When a crane-hung lifter is set down, its hook goes slack in the lifting eye and tips over sideways; two of these parts, one on each side of the eye, keep it upright. Measured from the hook's seat at the top of the eye, the lifting plate is 12.7 mm thick, has a flat crown 28 mm up that reaches 33 mm to each side, and an eye 42 mm wide that runs 58 mm down; the hook is 16 mm thick and its swivel head starts 78 mm up, which the part must stay below. The push comes only from the slack hook and chain, under 20 N, indoors, and 120 parts are needed a year.

The part has to reach well up beside the hook and stand firmly on a narrow plate edge. I make it a flat plate set across the lifting plate, laser-cut from 4.76 mm S235, welded on and painted.

A slot 13.9 mm wide drops over the 12.7 mm plate until its end lands on the crown, so the height needs no jig. Hot-rolled plate of this gauge can be 0.9 mm over its nominal thickness, and a slot with only 0.2 mm of play would then be 0.7 mm too narrow; this one keeps 0.3 mm of play on the thickest plate. On looser plate the part is centred and held square while it is tacked. The gap on each side is then 0.6 mm, or 0.85 mm on plate that is 0.5 mm under its nominal thickness, and the fillet welds bridge it. The two legs reach 76 mm down the plate, which leaves long edges to weld. At 30 mm from the middle the part still stands on the flat crown and clears the eye by 6.6 mm.

Its top is 57 mm above the seat, 21 mm below the swivel head. The two guides stand 55 mm apart inside, so a seated hook leans about 19° before it touches. The part tapers from 58 mm wide to a rounded top.

The model, in CadQuery:

```python
"""Hook guide. Straddles the lifting plate and keeps a slack hook upright."""

import cadquery as cq

T5 = 4.76
T13 = 12.7
SLOT_PLAY = 1.2  # hot-rolled plate can be 0.9 over its nominal thickness
CROWN = 28
GUIDE_W = 58
GUIDE_FOOT = -48
GUIDE_TOP = 57
GUIDE_R = 10

half = [(GUIDE_W / 2, GUIDE_FOOT), (GUIDE_W / 2, 0), (GUIDE_R, GUIDE_TOP)]
slot = (
    cq.Workplane("XY")
    .center(0, (GUIDE_FOOT + CROWN) / 2)
    .rect(T13 + SLOT_PLAY, CROWN - GUIDE_FOOT)
    .extrude(T5)
)

result = (
    cq.Workplane("XY")
    .polyline(half + [(-y, z) for y, z in half[::-1]])
    .close()
    .extrude(T5)
    .edges("|Z and (not <Y) and (not >Y)")
    .fillet(60)
    .edges("|Z and >Y")
    .fillet(GUIDE_R)
    .edges("|Z and <Y")
    .fillet(5)
    .cut(slot)
)
```
